- Ends the travel of a prosthetic knee, both straight and fully bent.
- It lies parallel to the knee axis, 17.5 mm from it, between two side plates 42 mm apart.
- Each plate offers a blind seat, 8 mm across and 4.5 mm deep. Friction pads run on the outer faces, so the seats can't go through.
- The plates must close on the knee's thrust bearings, never on this pin.
- The moving member passes round it in a curved slot 11 mm wide. A nylon block 40 mm long, shaped to suit, meets it when the knee is straight.
- Load: 86 N m at the knee at every push-off, a million times a year.
- Open to damp and dust; 50 a year.

At 17.5 mm, 86 N m is 4.9 kN, spread over the 40 mm block. The pin is a beam between seat centres 46.5 mm apart. The mid-span moment is 2.46 kN × (23.25 − 10) mm = 33 N m, and a 10 mm pin then sees about 330 MPa. At 8 mm it would be near 650, so the body is thicker than its seats. It still leaves 0.5 mm each side in the slot.

42CrMo4, quenched and tempered to 900–1000 MPa, has the strength for that. As turned, it bears some 350 MPa either way in bending for good, and each push-off swings the stress by 165 MPa either way about a mean of 165. Soft-annealed bar would have almost no margin.

The spigots are 7.97 mm across and 4.5 mm long. The length between shoulders is 41.6 mm, so 0.4 mm stays free and the plates close on the bearings. The ends are chamfered to find the blind seats.

The pin is turned from bar and zinc-plated, with the fits masked.

The model, in FreeCAD:

```python
"""Stop pin."""

import FreeCAD as App
import Part
from FreeCAD import Vector

LEAD_IN = 0.4
POST_GAP = 42
PLAY = 0.03
STOP_PIN_D = 10
STOP_SPIGOT_D = 8
STOP_SPIGOT_L = 4.5
STOP_PIN_L = POST_GAP - 0.4  # between its shoulders: the plates close on the thrust bearings, clear of the pin

length = STOP_PIN_L + 2 * STOP_SPIGOT_L
body = Part.makeCylinder(STOP_PIN_D / 2, STOP_PIN_L, Vector(0, 0, -STOP_PIN_L / 2))
spigots = Part.makeCylinder((STOP_SPIGOT_D - PLAY) / 2, length, Vector(0, 0, -length / 2))
pin = body.fuse(spigots).removeSplitter()
ends = [e for e in pin.Edges if abs(abs(e.CenterOfMass.z) - length / 2) < 1e-4]
pin = pin.makeChamfer(LEAD_IN, ends)

result = pin
Part.show(result)
```
